This driven axle carries a wheel of a small robot at one end and takes a coupling at the other. Two a robot, 120 a year.

Datum: the outer face of the outer bearing; positive toward the wheel.

- Two ball bearings, bore 8 mm, inner rings 10.6 mm outside, at -5 to 0 and -20 to -15, with a sleeve between. Their inner rings are pressed on from the inner end. A 1 mm ring and a DIN 471 circlip follow.
- Two pulleys, bore 8 mm, centred at -27 and -37, each held by an M3 set screw.
- Coupling hub, bore 8 mm, clamping from -48.5 to -42.5.
- Wheel: hexagon socket for 12 mm across flats, from +1 to +5.5, then a 3.5 mm web, an M5 washer and a lock nut that ends at +16.2.
- Loads: 80 N across the axle at +6.5; torque 0.7 N m.
- Indoor air, no paint or plating on the seats.

The wheel's hexagon sets the stock: 12 mm hexagon bar in 303 stainless steel, with everything else turned down from it. The bar's own flats drive the wheel over 4.5 mm, and their corners are turned to 13.5 mm.

The journal is 8.005 mm, held within 0.01 mm, so the inner rings press on. Inboard of it the shank is 7.98 mm, so bearings, pulleys and coupling slide along it freely. A 10 mm collar stops the outer bearing. It stays inside the 10.6 mm inner ring and can't rub on the shield. A 7.6 mm groove takes the circlip, and one flat, 0.5 mm deep, takes both set screws, so their burrs don't jam the pulleys.

The M5 end lets the nut clamp the web on the hexagon's end face.

Stresses are low: bending at the outer bearing is 80 × 9 / 50 = 14 MPa, and torsion in the groove is 8 MPa. Bearing and coupling bores set the diameter, not strength.

The part in FreeCAD (millimetres):

```python
"""Middle axle."""

import math

import FreeCAD as App
import Part
from FreeCAD import Vector

AXLE_D, COLLAR_D, WHEEL_THREAD = 8, 10, 5
HEX_FLATS, HEX_TURNED, HEX_LONG = 12, 13.5, 4.5  # the 12 mm hexagon drive of model-car wheels
SHANK_D = 7.98  # slides into pulleys and coupling
JOURNAL_D = 8.005
COLLAR_W, INNER_BEARING_W = 130, 110
HUB_W = COLLAR_W + 1
SEAT_W = HUB_W + HEX_LONG
AXLE_TIP_W = 147.5
SPACER_THICK = 1
CLIP_THICK, CLIP_GROOVE_D, CLIP_GROOVE_WIDE = 0.8, 7.6, 0.9  # DIN 471
CLIP_W = INNER_BEARING_W - SPACER_THICK - CLIP_THICK
FLAT_DEEP, PULLEY_FLAT_W = 0.5, (90, 106)
MOTOR_W = 59.5
MOTOR_SHAFT_LONG = 12
COUPLING_LONG = 22
COUPLING_BORE_DEEP = 6
COUPLING_W = MOTOR_W + MOTOR_SHAFT_LONG - COUPLING_BORE_DEEP
MIDDLE_AXLE_W = COUPLING_W + COUPLING_LONG - COUPLING_BORE_DEEP


def turned(points):
    """A half section in (radius, z), ready to be revolved about z."""
    corners = [Vector(0, -x, z) for x, z in points]
    return Part.Face(Part.makePolygon(corners + corners[:1]))


start = MIDDLE_AXLE_W

r, shank, c, thread, groove = JOURNAL_D / 2, SHANK_D / 2, 0.5, WHEEL_THREAD / 2, CLIP_W + CLIP_THICK
corner = HEX_TURNED / 2  # the hexagon's corners are turned off
rows = [(0, start), (shank - c, start), (shank, start + c), (shank, groove - CLIP_GROOVE_WIDE), (CLIP_GROOVE_D / 2, groove - CLIP_GROOVE_WIDE), (CLIP_GROOVE_D / 2, groove), (shank, groove),
        (shank, INNER_BEARING_W - c), (r, INNER_BEARING_W), (r, COLLAR_W), (COLLAR_D / 2, COLLAR_W), (COLLAR_D / 2, HUB_W), (corner, HUB_W), (corner, SEAT_W - c), (corner - c, SEAT_W),
        (thread, SEAT_W), (thread, AXLE_TIP_W - c), (thread - c, AXLE_TIP_W), (0, AXLE_TIP_W)]
shaft = turned([(x, w - COLLAR_W) for x, w in rows]).revolve(Vector(0, 0, 0), Vector(0, 0, 1), 360)

hex_r = HEX_FLATS / 2 / math.cos(math.radians(30))
hex_points = [Vector(hex_r * math.cos(math.radians(60 * i)), hex_r * math.sin(math.radians(60 * i)), start - COLLAR_W) for i in range(6)]
hexagon = Part.Face(Part.makePolygon(hex_points + hex_points[:1]))
shaft = shaft.common(hexagon.extrude(Vector(0, 0, AXLE_TIP_W - start)))

# for the pulleys' set screws
flat = Part.makeBox(AXLE_D, 2, PULLEY_FLAT_W[1] - PULLEY_FLAT_W[0],
                    Vector(-AXLE_D / 2, AXLE_D / 2 - FLAT_DEEP, PULLEY_FLAT_W[0] - COLLAR_W))
shaft = shaft.cut(flat)

result = shaft
Part.show(result)
```
